- Shaft of a small lathe head; a 20 mm bar must pass through it. x runs toward the chuck from midway between the bearings.
- Bearings: 35 mm bore, inner rings 43.6 mm across, at x = 20 to 34 and -34 to -20. A 35.05 mm bore sleeve lies between, and a spacer of the same bore at x = -40 to -34. A nut clamps all with 7 kN; the rear ring must slide.
- Chuck flange: 34 mm bore, seating at x = 37.5, then M33 × 1.5 to x = 58. Its 52 mm skirt bore reaches back to x = 35.
- Nut M35 × 1.5 at x = -47 to -41. Its washer's tongue, 4.5 mm wide, reaches in to 15.3 mm radius.
- Pulley: 32 mm bore, x = -86 to -50; key 8 × 5 × 28, top at 18 mm radius.
- Loads: 400 N at x = 120.5, 400 N belt pull, 7.2 N m. The flange is tightened to 60 N m (9 kN) against a spanner behind the pulley.
- 1,000 a year.

C45 is turned from bar, then induction-hardened and ground where bearings and flange sit. Undercuts beside the front bearing seat and the pulley seat let the wheel run out.

The 22 mm hole gives the bar 2 mm of play. Under the key, whose seat goes down to 13 mm radius, it leaves 2 mm of wall.

The front bearing seat is 35.01 mm, a light press. The rear is 34.995 mm, so that its ring slides as the nut is tightened. Between them the shaft drops to 34.5 mm, and the front ring passes freely.

The collar has two steps: 42 mm bears on the inner ring only, and 48 mm seats the flange inside its skirt. The nose is thinnest at its thread relief, 30.7 mm over a 22 mm hole. The 9 kN seat force gives 25 MPa there and the cut 14 MPa.

Two flats 27 mm apart on the tail take the spanner.

CAD program (CadQuery, mm):

```python
"""Spindle; it lies along z, which is the brief's x."""

import cadquery as cq

TUBE_END = 40
BEARING_BORE = 35
BEARING_X = 34  # outer faces
SEAT_D, REAR_SEAT_D = BEARING_BORE + 0.01, BEARING_BORE - 0.005  # k5 in front; h5 behind, where the ring slides
SEAT_X, WAIST_D = 18, 34.5
SLEEVE_D = 42
SHIELD_GAP = 1
THROUGH_HOLE = 22
COLLAR_D, COLLAR_X = 48, 37.5
REGISTER_D, REGISTER_L, NOSE_D, NOSE_X = 34, 8, 33, 58  # nose M33 x 1.5
REGISTER_X = COLLAR_X + REGISTER_L
THREAD_D = 35
RELIEF_W = 2.5
RELIEF_DEPTH = 1.15
UNDERCUT_W, UNDERCUT = 2, 0.5  # run-outs for the grinding wheel
SLIP, SNUG = 0.03, 0.01  # play of the slip fits, and of those that centre the chuck
EDGE = 0.5
TONGUE_GROOVE_W = 5
TONGUE_GROOVE_R = 15
WASHER_X = -TUBE_END
THREAD_END_X = WASHER_X + 0.5
PULLEY_X = -86
PULLEY_W = 36
THREAD_X = PULLEY_X + PULLEY_W  # the pulley stops against the start of the nut's thread
PULLEY_BORE = 32
KEY_W = 8
KEY_H = 5
KEY_L = 28
KEY_FLOOR_R = 13
KEY_X = PULLEY_X + PULLEY_W / 2
TAIL_X, SPANNER, SPANNER_L = PULLEY_X - 8, 27, 7.5  # two flats hold the spindle while nut or chuck is turned


def band(d, z0, z1, edge0=0, edge1=0):
    """(r, z) points of one diameter from z0 to z1, with chamfers; a bore's are negative."""
    r, way = d / 2, 1 if z1 > z0 else -1
    points = [(r - edge0, z0), (r, z0 + way * abs(edge0)), (r, z1 - way * abs(edge1)), (r - edge1, z1)]
    return list(dict.fromkeys(points))


spindle = (
    cq.Workplane("XZ")
    .polyline([
        *band(PULLEY_BORE - SLIP, TAIL_X, THREAD_X - UNDERCUT_W, 1),
        *band(PULLEY_BORE - UNDERCUT, THREAD_X - UNDERCUT_W, THREAD_X),
        *band(THREAD_D, THREAD_X, THREAD_END_X, 1),
        *band(THREAD_D - 2 * RELIEF_DEPTH, THREAD_END_X, THREAD_END_X + RELIEF_W),
        *band(REAR_SEAT_D, THREAD_END_X + RELIEF_W, -SEAT_X, EDGE),
        *band(WAIST_D, 1 - SEAT_X, SEAT_X - 1),
        *band(SEAT_D, SEAT_X, BEARING_X - UNDERCUT_W),
        *band(BEARING_BORE - UNDERCUT, BEARING_X - UNDERCUT_W, BEARING_X),
        *band(SLEEVE_D, BEARING_X, BEARING_X + SHIELD_GAP),
        *band(COLLAR_D, BEARING_X + SHIELD_GAP, COLLAR_X),
        *band(REGISTER_D - SNUG, COLLAR_X, REGISTER_X),
        *band(NOSE_D - 2 * RELIEF_DEPTH, REGISTER_X, REGISTER_X + RELIEF_W),
        *band(NOSE_D, REGISTER_X + RELIEF_W, NOSE_X, 0, 1),
        *band(THROUGH_HOLE, NOSE_X, TAIL_X),
    ])
    .close()
    .revolve(360, (0, 0, 0), (0, 1, 0))
)

keyway = (
    cq.Workplane("YZ", origin=(-KEY_FLOOR_R, 0, KEY_X))
    .slot2D(KEY_L, KEY_W, 90)
    .extrude(-KEY_H)
)
tongue_groove = (
    cq.Workplane("YZ", origin=(TONGUE_GROOVE_R, 0, TAIL_X))
    .slot2D(2 * (WASHER_X - TAIL_X) + TONGUE_GROOVE_W, TONGUE_GROOVE_W, 90)
    .extrude(KEY_H)
)
flats = (
    cq.Workplane("XY", origin=(0, 0, TAIL_X))
    .rarray(SPANNER + PULLEY_BORE, 1, 2, 1)
    .rect(PULLEY_BORE, PULLEY_BORE)
    .extrude(SPANNER_L)
)

result = spindle.cut(keyway).cut(tongue_groove).cut(flats)
```
